Under each of four motors on a spraying drone is a housing, open below, that holds the speed controller. This part closes it and carries a drop nozzle. Datum: the rotor's axis, x outward along the arm.

- Housing rim: 51 mm wide, to x = 48, with its two outer corners cut off by 13 mm at 45°. M3 threads at (27, ±21.5) and (−41, ±21.5).
- The arm's collar hangs below the rim inboard of x = −53.
- Speed controller: 54 × 30 mm base, centred at x = −19. It must lose its heat through this part.
- Nozzle holder beneath: 22 mm round at (40, 0), with M3 threads at (40, ±8).
- Load: a 20 N side knock at the nozzle's tip, 165 mm below.
- Water that gets in must run out.
- Number needed: 1,600 a year.

The controller needs a metal face to shed heat, and the nozzle needs a stiff one. A flat 2 mm sheet of 7075-T6 gives both, and laser cutting makes it in one step.

The outline follows the housing's rim but stops at x = −52.7, which leaves 0.3 mm to the collar. Corners are rounded to 3 mm.

The nozzle's knock sets the strength. 20 N × 165 mm = 3.3 N m bends the sheet along the line of the two holder screws. There it is 41 mm wide, less two 3.4 mm holes, so its section modulus is 22.8 mm³ and the stress about 145 MPa.

Four 3.4 mm holes take the cover screws and two more the holder's. Two 3 mm drains lie at (18, ±14), between the controller and the holder, so neither blocks them. After cutting, the sheet is tumbled and anodised.

The part in CadQuery (millimetres):

```python
"""Nozzle mount cover."""

import cadquery as cq

M3_CLEAR = 3.4
MOUNT_BACK, MOUNT_NOSE, MOUNT_W, MOUNT_CHAMFER = -55, 48, 51, 13
COVER_T = 2
COVER_SCREWS = ((27, 21.5), (27, -21.5), (-41, 21.5), (-41, -21.5))
DRAINS, DRAIN_D = ((18, 14), (18, -14)), 3
ROD_X = 40
ADAPTER_SCREWS = ((0, 8), (0, -8))

MOUNT_PLAN = [
    (MOUNT_BACK, -MOUNT_W / 2),
    (MOUNT_NOSE - MOUNT_CHAMFER, -MOUNT_W / 2),
    (MOUNT_NOSE, -MOUNT_W / 2 + MOUNT_CHAMFER),
    (MOUNT_NOSE, MOUNT_W / 2 - MOUNT_CHAMFER),
    (MOUNT_NOSE - MOUNT_CHAMFER, MOUNT_W / 2),
    (MOUNT_BACK, MOUNT_W / 2),
]


def make_mount_cover():
    return (
        cq.Workplane("XY")
        .polyline([(max(u, MOUNT_BACK + 2.3), v) for u, v in MOUNT_PLAN])
        .close()
        .extrude(COVER_T)
        .edges("|Z")
        .fillet(3)
        .faces(">Z")
        .workplane(origin=(0, 0, 0))
        .pushPoints(COVER_SCREWS)
        .hole(M3_CLEAR)
        .pushPoints(DRAINS)
        .hole(DRAIN_D)
    )


result = (
    make_mount_cover()
    .faces(">Z")
    .workplane(origin=(ROD_X, 0, 0))
    .pushPoints(ADAPTER_SCREWS)
    .hole(M3_CLEAR)
)
```
